- Fixed half of the fold joint in a spraying drone's arm; it also carries the joint's lock.
- Datum: x outward from the fold pin, y from the arm tube's axis towards the pin, z up.
- Inboard: carbon tube, 40 outside, ending at x = -10; cables run through.
- Outboard: moving half, eight-sided, 46 across flats, from x = -7. Its knuckle fills z = ±23 on a 6 mm pin at (0, 27). It folds 145° and must stop there. Its lock tooth starts at x = 44.
- Lock lever: 4 mm pivot dowel at (9, -33.5), flanges 20 apart; a 7 mm return spring presses at x = -22.
- The lever's safety slide needs a ledge at y = -37.2, starting at x = -12.
- Load: 160 N of lift, 301 mm outboard of the pin.
- One part must serve left and right arms, which fold opposite ways.
- Outdoors, wet. 450 a year.

Lift puts 160 × 301 = 48 N m on the pin, as a couple between two cheeks. I set the cheeks outside the knuckle, 3.4 mm thick and about 49.6 mm apart, so each takes 970 N. Behind the hole's chamfer that is 970 / (6 × 2.9) = 56 MPa, easy for 6061-T6.

A sleeve bored 40.3 mm takes 64 mm of tube, with 0.15 mm all round for glue, and a 34 mm shoulder stops the tube's end. Two 4 mm dowel holes fix its angle. Ribs lead the cheeks' load back into the sleeve.

The cheeks belong to a hood that wraps the moving half on three sides and ends at x = 43, just short of the tooth. Side faces at y = 36.8 stop the fold at 145°.

Between the lever's flanges stands a 19.6 mm wide lug with the pivot hole and the ledge. The part is symmetrical about z = 0, so turning it over serves the other side. It is milled from a block from five sides.

CAD program (FreeCAD, mm):

```python
"""Hinge base."""

import FreeCAD as App
import Part
from FreeCAD import Vector
from math import cos, radians, sin, sqrt, tan

BOTH, LEAD = (1, -1), 0.5
TUBE_D = 40
GLUE_GAP = 0.3
HINGE_AT = 311
KEY_D = 4
BASE_KEYS = (-58, -38)
PIN_Y = 27
PIN_D = 6
FOLD = 145
DOWEL_GRIP = 0.02
SLEEVE_R, SLEEVE_FROM, RIB_FROM, HOOD_FROM, BUTT_X, HOOD_TO = 22.5, -74, -68, -14, -7, 43
HOOD_Z, HOOD_Y, RIB_FILLET, RAMP_TO = 26.5, -27, 6.5, -44
OCTAGON = 23
SHOULDER = 3
SHOULDER_D = 34
STOP_Y = round(PIN_Y + (-BUTT_X + (PIN_Y - OCTAGON) * sin(radians(FOLD))) * -tan(radians(FOLD)) - (PIN_Y - OCTAGON) * cos(radians(FOLD)), 2)
LEVER_PIVOT = (9, -33.5)
LEVER_Z = 12.5
LEVER_WALL = 2.5
PAD_Y = -24
PAD_TO = -32
LEVER_PIN = 4
LUG_Z = LEVER_Z - LEVER_WALL - 0.2
SPRING_X = -22
SPRING_SEAT = 1.5
SPRING_HOLE = 7.4
SAFETY_Y = (-43.4, -37.3)
ANVIL_FROM = -12
GIMBAL_AT = 288
GIMBAL_SCREWS, GIMBAL_THREAD = [(-10.5, 12), (-10.5, 30)], 7
LEAD_BUSH_HOLE = 8

# Each plane's own x, y and normal
XY = App.Rotation()
YZ = App.Rotation(Vector(0, 1, 0), Vector(0, 0, 1), Vector(1, 0, 0), "ZXY")
XZ = App.Rotation(Vector(1, 0, 0), Vector(0, 0, 1), Vector(0, -1, 0), "ZXY")
ZX = App.Rotation(Vector(0, 0, 1), Vector(1, 0, 0), Vector(0, 1, 0), "ZXY")


def outline(*corners):
    """A face through corners (x, y), or (x, y, radius)."""
    points = [Vector(c[0], c[1], 0) for c in corners]
    bends = []
    for i, corner in enumerate(corners):
        p = points[i]
        if len(corner) == 2:
            bends.append((p, p, []))
            continue
        radius = corner[2]
        u = (points[i - 1] - p).normalize()
        v = (points[(i + 1) % len(points)] - p).normalize()
        half = u.getAngle(v) / 2
        start, end = p + u * (radius / tan(half)), p + v * (radius / tan(half))
        middle = p + (u + v).normalize() * (radius / sin(half) - radius)
        bends.append((start, end, [Part.Arc(start, middle, end).toShape()]))
    edges = []
    for i, (start, end, bend) in enumerate(bends):
        edges += [Part.makeLine(bends[i - 1][1], start), *bend]
    return Part.Face(Part.Wire(edges))


def mirrored(half):
    """Corners above the x axis, and their images below it."""
    return [*half, *[(c[0], -c[1], *c[2:]) for c in half[::-1]]]


def prism(face, start, end, plane=XY):
    solid = face.extrude(Vector(0, 0, end - start))
    solid.Placement = App.Placement(plane.multVec(Vector(0, 0, start)), plane)
    return solid


def rounds(d, centres, start, end, plane=XY):
    """Cylinders at centres of a plane, from start to end along its normal."""
    normal = plane.multVec(Vector(0, 0, 1))
    return Part.makeCompound([Part.makeCylinder(d / 2, end - start, plane.multVec(Vector(x, y, start)), normal) for x, y in centres])


def lead_in(d, centre, mouth, inward, plane=XY):
    """The chamfer at a bore's mouth; inward is +1 or -1 along the plane's normal."""
    return Part.makeCone(d / 2 + LEAD, d / 2 - LEAD, 2 * LEAD, plane.multVec(Vector(*centre, mouth)), plane.multVec(Vector(0, 0, inward)))


O = [(0, 0)]


def arc(start, end, centre, radius):
    """The shorter arc from start to end."""
    middle = centre + (start + end - centre * 2).normalize() * radius
    return Part.Arc(start, middle, end).toShape()


def ribbed_section():
    """The root sleeve from its end: gussets on the pin's side, a rib above and below, and the spring's pad."""
    r, reach = RIB_FILLET, SLEEVE_R + RIB_FILLET
    low, high, pad = [Vector(sign * sqrt(reach ** 2 - z ** 2), z, 0) for sign, z in ((1, 1.5 + r), (1, HOOD_Z - 2.5 - r), (-1, 5.5 + r))]
    rib = Vector(-8 - r, sqrt(reach ** 2 - (8 + r) ** 2), 0)
    foot = lambda centre: centre * (SLEEVE_R / reach)
    low_end, high_end = Vector(low.x, 1.5, 0), Vector(high.x, high.y + r, 0)
    rib_end, pad_end = Vector(-8, rib.y, 0), Vector(pad.x, 5.5, 0)
    half = [
        Part.makeLine(Vector(STOP_Y, 1.5, 0), low_end),
        arc(low_end, foot(low), low, r),
        arc(foot(low), foot(high), Vector(), SLEEVE_R),
        arc(foot(high), high_end, high, r),
        Part.makeLine(high_end, Vector(STOP_Y, high_end.y, 0)),
        Part.makeLine(Vector(STOP_Y, high_end.y, 0), Vector(STOP_Y, HOOD_Z, 0)),
        Part.makeLine(Vector(STOP_Y, HOOD_Z, 0), Vector(-8, HOOD_Z, 0)),
        Part.makeLine(Vector(-8, HOOD_Z, 0), rib_end),
        arc(rib_end, foot(rib), rib, r),
        arc(foot(rib), foot(pad), Vector(), SLEEVE_R),
        arc(foot(pad), pad_end, pad, r),
        Part.makeLine(pad_end, Vector(HOOD_Y, 5.5, 0)),
    ]
    section = Part.Face(Part.Wire([
        *half,
        Part.makeLine(Vector(HOOD_Y, 5.5, 0), Vector(HOOD_Y, -5.5, 0)),
        *[e.mirror(Vector(), Vector(0, 1, 0)) for e in half[::-1]],
        Part.makeLine(Vector(STOP_Y, -1.5, 0), Vector(STOP_Y, 1.5, 0)),
    ]))
    for i in BOTH:
        circle = Part.makeCircle(r, Vector(7, i * (reach - 0.6), 0))
        section = section.cut(Part.Face(Part.Wire(circle))).Faces[0]
    return section


def make_hinge_base(gimbal=False):
    """The fixed half: a ribbed sleeve on the root tube, and a hood that is the fork for the pin, which takes the outer arm's bending moment."""
    base = prism(ribbed_section(), RIB_FROM, HOOD_FROM, YZ)
    hood = prism(outline(*mirrored([(STOP_Y, HOOD_Z), (HOOD_Y + 14, HOOD_Z), (HOOD_Y, HOOD_Z - 14)])), HOOD_FROM, HOOD_TO, YZ)
    base = base.fuse(hood).removeSplitter()
    base = base.cut(prism(outline(*mirrored([(STOP_Y + 1, OCTAGON + 0.1), (-12.2, OCTAGON + 0.1, RIB_FILLET), (-OCTAGON - 1, 11.3, RIB_FILLET)])), BUTT_X, HOOD_TO, YZ))
    base = base.common(prism(outline((RIB_FROM, PAD_Y), (PAD_TO, PAD_Y, 9), (PAD_TO + 5.5, HOOD_Y), (HOOD_TO, HOOD_Y), (HOOD_TO, 6), (5, STOP_Y, 12), (-40, STOP_Y, 20), (RIB_FROM, SLEEVE_R + 1)), -HOOD_Z, HOOD_Z))
    base = base.common(prism(outline(*mirrored([(RIB_FROM, SLEEVE_R + 0.5), (RAMP_TO, HOOD_Z), (HOOD_TO, HOOD_Z)])), -50, 50, XZ))
    base = base.fuse(rounds(2 * SLEEVE_R - 0.5, O, SLEEVE_FROM, RIB_FROM, YZ)).removeSplitter()
    x, y = LEVER_PIVOT
    anvil = SAFETY_Y[1] + 0.1
    lug = prism(outline((ANVIL_FROM, HOOD_Y), (ANVIL_FROM, anvil, 0.5), (x - 11, anvil, 9), (x - 4, y - 5.5, 5), (x + 7, y - 5.5, 5), (x + 7, HOOD_Y)), -LUG_Z, LUG_Z)
    base = base.fuse(lug).removeSplitter()
    cuts = [
        rounds(TUBE_D + GLUE_GAP, O, SLEEVE_FROM, BUTT_X - SHOULDER, YZ),
        rounds(SHOULDER_D, O, BUTT_X - SHOULDER, BUTT_X, YZ),
        lead_in(TUBE_D + GLUE_GAP, (0, 0), SLEEVE_FROM, 1, YZ),
        rounds(PIN_D, [(0, PIN_Y)], -HOOD_Z, HOOD_Z),
        rounds(LEVER_PIN - DOWEL_GRIP, [LEVER_PIVOT], -HOOD_Z, HOOD_Z),
        *[lead_in(PIN_D, (0, PIN_Y), i * HOOD_Z, -i) for i in BOTH],
        rounds(SPRING_HOLE, [(0, SPRING_X)], HOOD_Y, HOOD_Y + SPRING_SEAT, ZX),
        rounds(KEY_D - DOWEL_GRIP, [(0, x) for x in BASE_KEYS], HOOD_Y, 0, ZX),
    ]
    if gimbal:
        cuts.append(rounds(3, GIMBAL_SCREWS, HOOD_Z - GIMBAL_THREAD, HOOD_Z))
        cuts.append(rounds(LEAD_BUSH_HOLE, [(GIMBAL_AT - HINGE_AT, 0)], 0, HOOD_Z))
    for tool in cuts:
        base = base.cut(tool)
    return base.removeSplitter()


result = make_hinge_base()
Part.show(result)
```
